Two 24 V supply wires of up to 2.5 mm² are clamped in this block on the side of a fan. Heights count from its seat, lengths from its centre along the wires. It holds two brass sleeves, 16 x 4.4 x 6 mm, side by side at 10 mm pitch with their undersides at 1.3 mm. Each has two headless M2.5 screws, 5.2 mm either side of centre, whose tops reach 12.8 mm when open. The seat has two rails 7 mm long under the sleeves, a central hole for a 2.2 x 9.5 mm tapping screw, and a key 2.5 mm wide and 2 mm high from -9 to -5 mm. Across the wires, the fan's flanges leave 10.5 mm on one side of centre and 18.5 mm on the other. It must take a 50 N pull on a wire and a 50 N push on a screw. Build 60,000 a year.

Nylon PA6 V0 insulates, resists flame and takes a screwdriver's knocks. Each sleeve lies in its own pole, 20 mm long and 7.2 mm wide, with walls of about 1.2 mm that thin to about 0.8 mm at the rounded upper edges and, over a small patch beside the fixing screw's head, to about 0.5 mm, which still insulates 24 V amply. The sleeves sit 2 mm back from the ends, out of reach. Two slides meet in the pockets and form them from both sides; the clamp screws then keep the sleeves in.

Round towers rise to 15 mm, so an open screw still lies 2.2 mm deep and the blade is guided.

A web 3.5 mm thick joins the poles and takes the single fixing screw, with room for its head. The 2.8 mm gap between the poles drops over the key, so the block cannot swing round. A 50 N pull acts 3.4 mm up; over half a rail that puts 50 x 3.4 / 3.5 = 49 N on the screw. Its hold in the plastic is to be tested.

The model, in build123d:

```python
"""Terminal body."""

from build123d import *

DRAFT = 1
BORE_DRAFT = 0.5
POLE_PITCH, POLE_L, POLE_W, POLE_H = 10, 20, 7.2, 8.6
TOWER_PITCH, TOWER_D, TOWER_Z = 10.4, 6.2, 15
SLEEVE_W = 4.4
SLEEVE_H = 6
SLEEVE_Z = 1.3
CLAMP_D = 2.5
WEB_L = 7
WEB_H = 3.5
FIXING_D = 2.2
POLES = (-POLE_PITCH / 2, POLE_PITCH / 2)


def sleeve_pockets():
    """The halves of both sleeve pockets that open toward +x."""
    with BuildPart() as pockets:
        with BuildSketch(Plane.YZ), Locations([(y, SLEEVE_Z + SLEEVE_H / 2) for y in POLES]):
            Rectangle(SLEEVE_W + 0.1, SLEEVE_H + 0.1)
        extrude(amount=POLE_L, taper=-BORE_DRAFT)
    return pockets.part


with BuildPart() as body:
    with BuildSketch(), GridLocations(0, POLE_PITCH, 1, 2):
        Rectangle(POLE_L, POLE_W)
    extrude(amount=POLE_H, taper=DRAFT)
    fillet(body.edges().group_by(Axis.Z)[-1].filter_by(Axis.X), 2.2)
    with BuildSketch():  # web with the fixing hole
        Rectangle(WEB_L, POLE_PITCH - POLE_W + 1)
        Circle(FIXING_D / 2 + 0.15, mode=Mode.SUBTRACT)
    extrude(amount=WEB_H)
    with Locations((0, 0, WEB_H)):  # room for the fixing screw's head
        Cone(FIXING_D, FIXING_D + 0.05, POLE_H - WEB_H, align=None, mode=Mode.SUBTRACT)
    with Locations((0, 0, POLE_H - 2.5)), GridLocations(TOWER_PITCH, POLE_PITCH, 2, 2):
        Cone(TOWER_D / 2 + 0.15, TOWER_D / 2, TOWER_Z - POLE_H + 2.5, align=None)
        Cone(CLAMP_D / 2 + 0.1, CLAMP_D / 2 + 0.35, TOWER_Z - POLE_H + 2.5, align=None, mode=Mode.SUBTRACT)
    with PolarLocations(0, 2):
        add(sleeve_pockets(), mode=Mode.SUBTRACT)

result = body.part
```
